This upright panel separates the glazed bay of a shop counter from its till side. It also helps to hold up the top.

Datum: the deck it stands on, and the rear face of the front post.

- The front post has a groove 18.2 mm wide and 8 mm deep.
- The rear post's face is 464 mm behind the datum, with a rebate 18 mm wide and 8 mm deep.
- Both posts are 632 mm high, and the top lies on them.
- On the till side, an 18 mm partition stands full height, its front face 108 mm behind the datum.
- Two 18 mm shelves run from the partition to the rear post, with undersides at 420 and 522 mm. One carries a drawer with 5 kg of coin.
- The other side stays flat for a taped mirror, 460 × 631 mm and 2.9 kg.
- A person may lean on the top edge with 300 N.
- Seasonal humidity; 60 a year.

Both posts are fixed, so the panel must keep its width. Solid oak 480 mm wide would move by roughly 5 mm over a 4% change in moisture and either split or push the posts apart. I choose 18 mm oak-veneered plywood, which also fits the front groove as bought.

The panel is 480 × 632 mm, entering each post by 8 mm. That hides both upright edges, so they need no lipping.

The partition and shelves sit in housings 5 mm deep and 18.2 mm wide. They carry the drawer's weight on a wooden shoulder instead of on glue alone, and place the pieces at assembly. The shelf housings run out at the rear edge and end in the partition's housing, so a straight router pass from the rear cuts them. A saw would not do: at 5 mm deep, even a 160 mm blade reaches 28 mm ahead of its full depth, past the partition's housing and into the face in front of it. Behind each housing, 13 mm of plywood remains.

The mirror side has no cuts at all. The panel stands on the deck over its full depth, so a lean on the top goes straight down through it.

CAD program (FreeCAD, mm):

```python
"""Divider.

x = 0 is the till side's face, y = 0 the middle of the counter's depth and z = 0 the deck.
The front post's rear face, the brief's datum, lies at y = -238.
"""

import FreeCAD as App
import Part
from FreeCAD import Vector

DEPTH = 580
HEIGHT = 910
NOSE = 12  # the base frame's moulding stands out so far
CASE_Y = DEPTH / 2 - NOSE
PLY = 18
FIT = 0.2
HOUSING = 5
REBATE = 8
LEG_H = 240
FRAME_T = 20
DECK = LEG_H + FRAME_T
TOP_T = 18
EAVES = HEIGHT - TOP_T
POST_H = EAVES - DECK
REAR_W = 52  # rear posts and tracks
REAR_Y = CASE_Y - REAR_W
POST_W = 40
PARTITION_Y = -130
TILL_SHELVES = 680, 782  # undersides: below the drawer and above it

front = POST_W - REBATE - CASE_Y
back = REAR_Y + REBATE

panel = Part.makeBox(PLY, back - front, POST_H, Vector(0, front, 0))

# Housing for the partition
panel = panel.cut(
    Part.makeBox(HOUSING, PLY + FIT, POST_H, Vector(0, PARTITION_Y - FIT / 2, 0))
)

# Housings for the two till shelves
for z in TILL_SHELVES:
    panel = panel.cut(
        Part.makeBox(HOUSING, back - PARTITION_Y, PLY + FIT, Vector(0, PARTITION_Y, z - DECK))
    )

result = panel.removeSplitter()
Part.show(result)
```
